- Closes a service opening in the underside of a cast housing, through which a drive belt is inspected and tensioned.
- Datum: the centre of the opening, on the flat seat around it.
- Opening: 90 × 62 mm.
- Recess around it: 119 × 91 mm with 7.5 mm corners, as cast. It is about 3 mm deep at the screws.
- Threads in the seat: four M3 at ±52 mm along and ±37 mm across.
- Nothing, screw heads included, may stand below the housing.
- No load but its own weight. Indoors, IP40, opened only for service.
- Quantity: 200 a year.

This is a lid with no load, so a flat sheet does it. What limits it is the 3 mm of depth. An M3 button head is 1.65 mm high, which leaves about 1.3 mm for the sheet; 1.5 mm stock would already push the heads out. I take 1.21 mm 5052, laser cut and powder coated.

The outline is 116 × 88 mm with 6 mm corners. That leaves 1.5 mm all round, because the recess is cast and not machined. The sheet overlaps the opening by 13 mm on every side, which covers it without a gasket and gives the screws a firm seat. The four holes are 3.4 mm, with their centres at least 6 mm from the edge.

CAD program (CadQuery, mm):

```python
"""Belt hatch. Through it the pan belt is inspected, and the motor's screws are reached to tension it"""

import cadquery as cq

HATCH_T = 1.21
HATCH_SIZE = (116, 88)
HATCH_SCREWS = [(a * 52, b * 37) for a in (1, -1) for b in (1, -1)]
THREAD = {2.5: (0.45, 2.9), 3: (0.5, 3.4), 4: (0.7, 4.5), 5: (0.8, 5.5), 6: (1, 6.6)}

hatch = (
    cq.Workplane("XY")
    .rect(*HATCH_SIZE)
    .pushPoints(HATCH_SCREWS)
    .circle(THREAD[3][1] / 2)
    .extrude(HATCH_T)
    .edges("|Z and (<X or >X)")
    .edges("|Z")
    .fillet(6)
)

result = hatch
```
